In our drone's outer wing two carbon tubes overlap, and a rib at y = 559 to 561 has to tie them together at the outboard end of the overlap. In a 3 g pull-up about 100 N passes between the tubes here.

With x forward from the masts and z up from the chord plane, the 25 mm tube is at x = -95, z = 9 and ends 2 mm past the rib. The 12 mm tube is at x = -160, z = 5 and carries on. The wing's outside lies at z = -18 and 26 at x = -48, at -22 and 40 at x = -95, and at -16 and 37 at x = -228. The skins are 0.5 mm thick.

A spanwise web has its front face at x = -228. Ahead of x = -47 the space belongs to a strip under a removable cover. A 3 mm servo lead with its plug passes near x = -130, z = 21. Two per aircraft, 80 a year.

The force runs from one tube to the other within the rib's plane, so I cut it flat from 2 mm plywood on the laser. On the smaller tube 100 N bears on 12 × 2 mm, about 4 MPa.

The rib fills the section between the skins from x = -48 back to the web at -228, and is bonded to both skins, both tubes and the web. It stops short of the cover's strip by 1 mm.

Both tube holes have 0.2 mm of play for adhesive. The servo lead gets a 14.2 mm hole at x = -127, z = 21, big enough for its plug.

Two openings save weight, one behind the small tube and one ahead of the large tube. Each leaves 9 mm of wood under the skins. The stretch between the tubes stays closed apart from the lead's hole, because the load crosses there.

The part in build123d (millimetres):

```python
"""Nose rib, drawn flat: the program's x and y are the wing's x and z, and the thickness runs along the program's z."""

import math
from build123d import *

SPAN = 2000
SHAFT_Z = 9  # height of the main spar, the 25 mm tube
NOSE_X, LEAD_SWEEP = 325, 32
TAIL_X, TRAIL_SWEEP = -338, 7
BLEND = 60
ROOT_HEIGHT, TIP_HEIGHT = 86, 29
TIP_Y = 745
AEROFOIL = [(0, 0), (0, 0.54), (0.1, 1.08), (0.3, 1.3), (0.6, 0.86), (1, 0)]
BELLY, TIP_BELLY, KINK_Y = 24, 15, 520  # flat underside
CHIN, RAMP_X, TIP_RAMP_X = 60, -115, -205
SKIN = 0.5
BOND = 0.15
PLY = 2
RIB_BLUNT = 7
TAIL_TOP = 2.9
TAIL_BOTTOM = 3.6
BAYS = [(158, 318, -190, -160, -11, 185), (331, 491, -232, -184, -11, 185), (503, TIP_Y, -270, -240, -9, 150)]
BAR_THICK = 6
MAIN_SPAR_X, MAIN_SPAR_D = -95, 25
FRONT_SPAR_X, FRONT_SPAR_Z, FRONT_SPAR_D = 57, 30, 20
OUTER_SPAR_X = -160
OUTER_SPAR_Z = 5
OUTER_SPAR_D = 12
SPAR_PLAY = 0.2
NOSE_RIB_Y = 559
RIB_RIM = 9
LEAD_HOLE = (-127, 21, 14)  # x, z, diameter
COVER_SEAT = -47
CASSETTE_X = 8
CASSETTE_T = 2
WEB_X = CASSETTE_X + CASSETTE_T


def tan(degrees):
    return math.tan(math.radians(degrees))


def station(y):
    """Distance from the centre line, rounded where the two halves blend."""
    return abs(y) if abs(y) >= BLEND else (BLEND + y * y / BLEND) / 2


def lead(y):
    return NOSE_X - tan(LEAD_SWEEP) * station(y)


def trail(y):
    return TAIL_X - tan(TRAIL_SWEEP) * station(y)


def nose_set(y):
    """How much further back than its thickness a wall ends at the swept leading edge."""
    return math.hypot(1, tan(LEAD_SWEEP) * min(abs(y) / BLEND, 1))


def upper_poles(y, wall=0.0):
    """The upper side's Bezier curve at y, wall inside the outer surface."""
    height = ROOT_HEIGHT + (TIP_HEIGHT - ROOT_HEIGHT) * station(y) / TIP_Y
    inward = [(nose_set(y), 0), (nose_set(y), 0.7), (0.3, 1.15), (0, 1), (0, 1), (0, 1)]
    return [[(lead(y) + (trail(y) - lead(y)) * t - wall * a, height * h + TAIL_TOP * t - wall * b) for (t, h), (a, b) in zip(AEROFOIL, inward)]]


def lower_poles(y, wall=0.0):
    """The underside's three Bezier curves at y: chin, flat and ramp."""
    out = max(abs(y) - KINK_Y, 0) / (TIP_Y - KINK_Y)
    z = wall - BELLY - (TIP_BELLY - BELLY) * out
    ramp, nose = RAMP_X + (TIP_RAMP_X - RAMP_X) * out, lead(y) - wall * nose_set(y)
    chin, run = lead(y) - CHIN + 10 * out, ramp - trail(y)
    return [[(nose, 0), (nose, 0.6 * z), (lead(y) - 0.4 * CHIN, z), (chin, z)], [(chin, z), (ramp, z)],
            [(ramp, z), (ramp - 0.25 * run, z), (ramp - 0.6 * run, wall - 5), (trail(y), wall - TAIL_BOTTOM)]]


def reach(poles, x):
    """Where a Bezier curve passes x: its parameter and its height."""
    low, high = 0.0, 1.0
    for _ in range(48):
        s, row = (low + high) / 2, poles
        while len(row) > 1:
            row = [(a[0] + (b[0] - a[0]) * s, a[1] + (b[1] - a[1]) * s) for a, b in zip(row, row[1:])]
        low, high = (s, high) if row[0][0] > x else (low, s)
    return s, row[0][1]


def on_curves(curves, x):
    return reach(next((c for c in curves if c[-1][0] <= x), curves[-1]), x)[1]


def top(x, y, wall=SKIN + BOND):
    return on_curves(upper_poles(y, wall), x)


def bottom(x, y, wall=SKIN + BOND):
    return on_curves(lower_poles(y, wall), x)


def edges_of(curves, place):
    return [Edge.make_bezier(*(place(*p) for p in c)) if len(c) > 2 else Edge.make_line(*(place(*p) for p in c)) for c in curves]


def rectangle(x0, x1, y0, y1):
    return [(x0, y0), (x1, y0), (x1, y1), (x0, y1)]


def outline(points, radius=0.0):
    """A flat face through the points, with rounded corners."""
    if sum(a[0] * b[1] - b[0] * a[1] for a, b in zip(points, points[1:] + points[:1])) < 0:
        points = points[::-1]
    face = Face(Wire.make_polygon(points))
    return face.fillet_2d(radius, face.vertices()) if radius else face


def rib_plan(y, front=None, rear=None, bar=None, thickness=PLY):
    """The section inside the skins at a rib's outboard face, cut off at front and rear; bar, unused here, would notch the tail from below behind that x."""
    wall = SKIN + BOND / 2  # the bond line widens inboard, where the wing is thicker
    upper, lower = upper_poles(y + thickness, wall), lower_poles(y + thickness, wall)
    section = Face(Wire(edges_of(upper + [[upper[0][-1], lower[-1][-1]]] + lower, lambda x, z: (x, z, 0))))
    with BuildSketch() as plan:
        add(section)
        add(outline(rectangle(rear or trail(y) + 12, front or lead(y + thickness) - RIB_BLUNT, -ROOT_HEIGHT, ROOT_HEIGHT)), mode=Mode.INTERSECT)
        if bar:
            add(outline(rectangle(-SPAN / 2, bar, -BELLY, BAR_THICK / 2)), mode=Mode.SUBTRACT)
    return plan.sketch


def openings(y, spans):
    """Lightening holes and cable ways between pairs of x."""
    rim = lambda x: (bottom(x, y + PLY) + RIB_RIM, top(x, y + PLY) - RIB_RIM)
    return [outline([(a, rim(a)[0]), (b, rim(b)[0]), (b, rim(b)[1]), (a, rim(a)[1])], 6) for a, b in spans]


def spar_holes(*which):
    spars = {"main": (MAIN_SPAR_X, SHAFT_Z, MAIN_SPAR_D), "front": (FRONT_SPAR_X, FRONT_SPAR_Z, FRONT_SPAR_D),
             "outer": (OUTER_SPAR_X, OUTER_SPAR_Z, OUTER_SPAR_D), "leads": LEAD_HOLE}
    return [Pos(x, z) * Face(Wire.make_circle((d + SPAR_PLAY) / 2)) for x, z, d in (spars[name] for name in which)]


def cut_sheet(plan, cuts=(), holes=(), thickness=PLY):
    """A flat piece: its outline, less cut-outs and round holes (x, y, diameter)."""
    with BuildPart() as part:
        with BuildSketch():
            add(plan)
            if cuts:
                add(cuts, mode=Mode.SUBTRACT)
            for x, y, d in holes:
                with Locations((x, y)):
                    Circle(d / 2, mode=Mode.SUBTRACT)
        extrude(amount=thickness, dir=(0, 0, 1))
    return part.part


cuts = spar_holes("main", "outer", "leads") + openings(NOSE_RIB_Y, [(-217, -174), (-75, -57)])

result = cut_sheet(rib_plan(NOSE_RIB_Y, front=COVER_SEAT - 1, rear=BAYS[2][3] + WEB_X + PLY), cuts)
```
